A laboratory refrigerator stands on four castors. At one corner a 6 mm hinge bracket lies between castor and cabinet. The other three corners need a part that makes up the same height.

- Below: a castor with a 60 x 60 mm top plate and four M6 bolts on a 48 mm square.
- Above: the cabinet's floor of 0.8 mm painted steel, backed by a tapped steel bar 70 mm wide, centred on the castor. The bolts run up into it.
- Height between castor plate and floor: 6 mm.
- Room: the cabinet's front edge is 40 mm from the castor's centre, its side 49 mm.
- Load: up to 1.5 kN straight down, when an uneven floor leaves two castors carrying everything.
- Wet floors and mopping.
- 9,000 a year.

The height is set at 6 mm, so a stock plate of that thickness does the job without machining. The pad is S235, laser cut, tumbled to take off the edges and zinc plated against wet floors.

It is 70 mm square. That matches the bar above the floor, so the bolts clamp the thin sheet between two plates of equal width. It also stands 5 mm out all round the castor's plate and stays 5 mm inside the cabinet's front edge.

Four 6.6 mm holes on the 48 mm square clear the M6 bolts. The pad is the same whichever way it is turned, so it can't be fitted wrongly. The load only squeezes it, and 1.5 kN over the castor's plate is far below anything steel notices.

The model, in CadQuery:

```python
"""Castor pad."""

import cadquery as cq

BAR_W = 70
CASTOR_PITCH = 48
PAD_T = 6
SIDES = (-1, 1)
CASTOR_HOLES = [(i * CASTOR_PITCH / 2, k * CASTOR_PITCH / 2) for i in SIDES for k in SIDES]

pad = (
    cq.Workplane("XY")
    .rect(BAR_W, BAR_W)
    .extrude(PAD_T)
    .faces(">Z")
    .workplane(origin=(0, 0, PAD_T))
    .pushPoints(CASTOR_HOLES)
    .hole(6.6)
)

result = pad
```
